A wet sharpener of 3.5 kg stands on four of these, on a counter that is often wet. Each closes a round blind well in the plastic floor: 10.4 mm across at the mouth, narrowing to 10.2 mm at 11 mm in, with a housing screw's head 34 mm up. The floor must stand 5 mm above the counter, because cooling air enters through it. A user leaning on the tool rest can put about 60 N on one foot. It must come out by hand to reach the screw, yet stay in when the machine is lifted. 80,000 a year.

Grip on a wet counter and a push fit both call for rubber; EPDM stands the water, and the shape suits compression moulding with the parting at the shoulder.

A 24 mm disc, 5 mm high, sets the floor's height. Under 60 N its flat sole, about 21 mm across, presses with only 0.17 MPa.

The stem is 0.3 mm larger in radius than the well at its mouth, and a barb 11.4 mm up is about 0.5 mm larger. It then tapers to a smaller end, which finds the well. The stem is hollow from the top, so its wall can give as it is pushed in; the hollow stops 3.5 mm above the counter and leaves a solid sole. No glue is needed, so the screw stays within reach.

CAD program (CadQuery, mm):

```python
"""Foot. Its hollow stem is pushed into a screw well, where a barb grips."""

import math
import cadquery as cq

FLOOR, SEAM, SEAL_GAP = 5, 45, 1.5
WALL = 3
RIM = SEAM + SEAL_GAP / 2
BOSS_DRAFT = 0.6
FOOT_D, FOOT_GRIP = 24, 0.3
SCREW_WELL = 15.6


def tan(degrees):
    return math.tan(math.radians(degrees))


stem = SCREW_WELL / 2 - WALL + (RIM - WALL - FLOOR) * tan(BOSS_DRAFT) + FOOT_GRIP
foot = (
    cq.Workplane("XZ")
    .polyline([
        (0, 0),
        (FOOT_D / 2 - 0.3, 0),
        (FOOT_D / 2, FLOOR),
        (stem, FLOOR),
        (stem - 0.15, 16),
        (stem + 0.1, 16.4),
        (stem - 1, 19),
        (2.9, 19),
        (2.6, 3.5),
        (0, 3.5),
    ])
    .close()
    .revolve(360, (0, 0, 0), (0, 1, 0))
    .faces("<Z")
    .edges()
    .fillet(1)
)

result = foot
```
